Design the pinion that sits on a servo motor's shaft and drives the large gear of a robot's column. Distances along the shaft are from the motor's flange face.

- Shaft: 35 mm diameter, ending at 65 mm, with a shoulder at 6 mm. A 10 mm wide key stands 3.1 mm above it.
- Mating gear: 87 teeth, module 2.5, 20° pressure angle, centres 140 mm. Its teeth are cut 0.075 mm thin for backlash and lie from 43 to 65 mm, and a reducer's case lies beyond them at 67 mm.
- The reduction between the two must be 3.48 to 1.
- The centres may be off by 0.18 mm without the teeth binding.
- Motor and pinion are lowered together through a 114 mm bore.
- Peak torque 51 Nm, reversing, at up to 2,480 rpm, in grease.
- It must not creep along the shaft, and must come off for a motor change.
- 150 a year.

A ratio of 3.48 against 87 teeth gives 25 teeth and a tip diameter of 67.5 mm, which passes the 114 mm bore easily. The tooth force is 51 / 0.03125 = 1.6 kN. The small wheel meets each load most often, so it is 16MnCr5, hobbed, case-hardened and ground, with 0.075 mm taken off the teeth for backlash.

The mating gear lies far from the motor, so a plain hub 35 mm long carries the teeth out to it. The hub is 54 mm across, below the 56.25 mm root circle, so the hob can run out over it. The teeth are 24.5 mm long and overlap the gear at both ends.

The keyway is broached through, 10 mm wide and 3.3 mm deep, and leaves about 7 mm under the tooth roots. An M6 set screw in the hub, a quarter turn from the key, stops the pinion from creeping.

The model, in FreeCAD:

```python
"""Pinion 1. z = 0 is the hub's end, on the shaft's shoulder 6 mm from the motor's flange face; z runs toward the shaft's end."""

import math
import FreeCAD as App
import Part
from FreeCAD import Vector

LEAD_IN = 0.5
KEYS = {35: (10, 3.3)}  # DIN 6885: by shaft, the key's width and the depth in the hub
MODULE_1 = 2.5
PINION_1_TEETH = 25
BACKLASH = 0.075  # off each wheel: a pair runs free until its centres close by 0.2, and pilots, seats and set-ups add up to 0.18 at the worst

bore = 35
hub_d = 54
hub_l = 35
length = 59.5
set_screw = 6


def polar(r, angle):
    return Vector(r * math.cos(math.radians(angle)), r * math.sin(math.radians(angle)), 0)


def teeth_of(module, count):
    """The outline of a spur wheel of 20 degrees, with a tooth on +x."""
    pitch_r = module * count / 2
    base, root, tip = pitch_r * math.cos(math.radians(20)), pitch_r - 1.25 * module, pitch_r + module

    def involute(r):
        a = math.acos(min(base / r, 1))
        return math.tan(a) - a

    def half(r):
        return math.degrees((math.pi / 2 - BACKLASH / module) / count + involute(pitch_r) - involute(r))

    def at(k, r, way):
        return polar(r, 360 * (k % count) / count + way * half(r))

    start = max(base, root)
    flank = [start + (tip - start) * f for f in (0, 0.4, 1)]
    edges = []
    for k in range(count):
        rise = [at(k, r, -1) for r in flank]
        fall = [at(k, r, 1) for r in flank[::-1]]
        gap = [fall[-1]]
        if base > root:
            gap += [at(k, root, 1), at(k + 1, root, -1)]
        gap.append(at(k + 1, start, -1))
        edges.append(Part.Arc(*rise).toShape())
        edges.append(Part.LineSegment(rise[-1], fall[0]).toShape())
        edges.append(Part.Arc(*fall).toShape())
        edges += [Part.LineSegment(a, b).toShape() for a, b in zip(gap, gap[1:])]
    return Part.Face(Part.Wire(edges))


def seat(d, depth):
    """A machined round seat with a lead-in at z = 0."""
    r, c = d / 2, LEAD_IN
    corners = [(0, 0), (r + c, 0), (r, c), (r, depth), (0, depth), (0, 0)]
    profile = Part.Face(Part.makePolygon([Vector(x, 0, z) for x, z in corners]))
    return profile.revolve(Vector(0, 0, 0), Vector(0, 0, 1), 360)


def keyway(bore, z0, z1):
    width, depth = KEYS[bore]
    return Part.makeBox(bore / 2 + depth, width, z1 - z0, Vector(0, -width / 2, z0))


hub = Part.makeCylinder(hub_d / 2, hub_l)
teeth = teeth_of(MODULE_1, PINION_1_TEETH)
teeth.translate(Vector(0, 0, hub_l))
wheel = hub.fuse(teeth.extrude(Vector(0, 0, length - hub_l))).removeSplitter()

wheel = wheel.cut(seat(bore, length))
wheel = wheel.cut(Part.makeCylinder(set_screw / 2, hub_d / 2 + 1, Vector(0, 0, hub_l / 2), Vector(0, 1, 0)))
wheel = wheel.cut(keyway(bore, 0, length))

result = wheel.removeSplitter()
Part.show(result)
```
